Turning the crank of a gate valve brings a nut down its spindle until the gate is locked. The nut must then land on something solid, at a height set individually on each valve. The datum is the shoulder where the spindle's 12 mm thread ends.
- Below the shoulder is an M8 tail, 12 mm long, its first 2.5 mm relieved.
- The nut's lower face must stop 1.5 mm below the shoulder, adjustable by ±1.5 mm.
- The bronze nut's threaded hole is 12.5 mm at its root.
- A 33 mm bellows stands alongside, its axis 25 mm from the spindle's, and must never be touched.
- The setting is made from below, through the drive's open foot, 43 mm under the shoulder.
- A full pull on the crank lands the nut with 5.5 kN.
- The setting must survive 50,000 landings and bakes at 250 °C, in air.
- One per valve, 600 valves a year.

I make the stop a long threaded sleeve, screwed along the M8 tail to its height and jammed there. It is turned from 42CrMo4 bar, tapped right through, and blackened.

**Length.** The sleeve is 20 mm long: 12 mm for the tail and 8 mm for an M8 × 8 set screw that follows it in from below. The screw jams on the tail's end and locks the thread without squeezing the sleeve. Even at the highest setting it lies flush.

**Diameter.** The upper part is 15 mm. Around the nut's 12.5 mm hole that leaves π/4 × (15² - 12.5²) = 54 mm² to land on, so 5.5 kN gives 102 MPa on the bronze. The bellows' edge is 25 - 16.5 = 8.5 mm from the spindle's axis, which leaves 1 mm clear.

**Hexagon.** The lowest 6 mm is milled to 12 mm across flats, where a spanner reaches it through the foot. Its corners stay inside the 15 mm circle, so they clear the bellows too.

CAD program (CadQuery, mm):

```python
"""End stop. The nut lands on it when the gate is locked. It is set along the spindle's M8 tail, and locked by a screw that jams on the tail's end.
Z points up to the nut, from the hexagon's lower face, which at the middle setting lies 21.5 below the spindle's shoulder."""

import math

import cadquery as cq

TAIL_D = 8
END_STOP_D = 15
END_STOP_H = 20
END_STOP_HEX = (12, 6)

across, high = END_STOP_HEX
stop = (
    cq.Workplane("XY")
    .polygon(6, across / math.cos(math.pi / 6))
    .extrude(high)
    .faces(">Z")
    .workplane()
    .circle(END_STOP_D / 2)
    .extrude(END_STOP_H - high)
    .faces(">Z")
    .workplane()
    .hole(TAIL_D)
)

result = stop
```
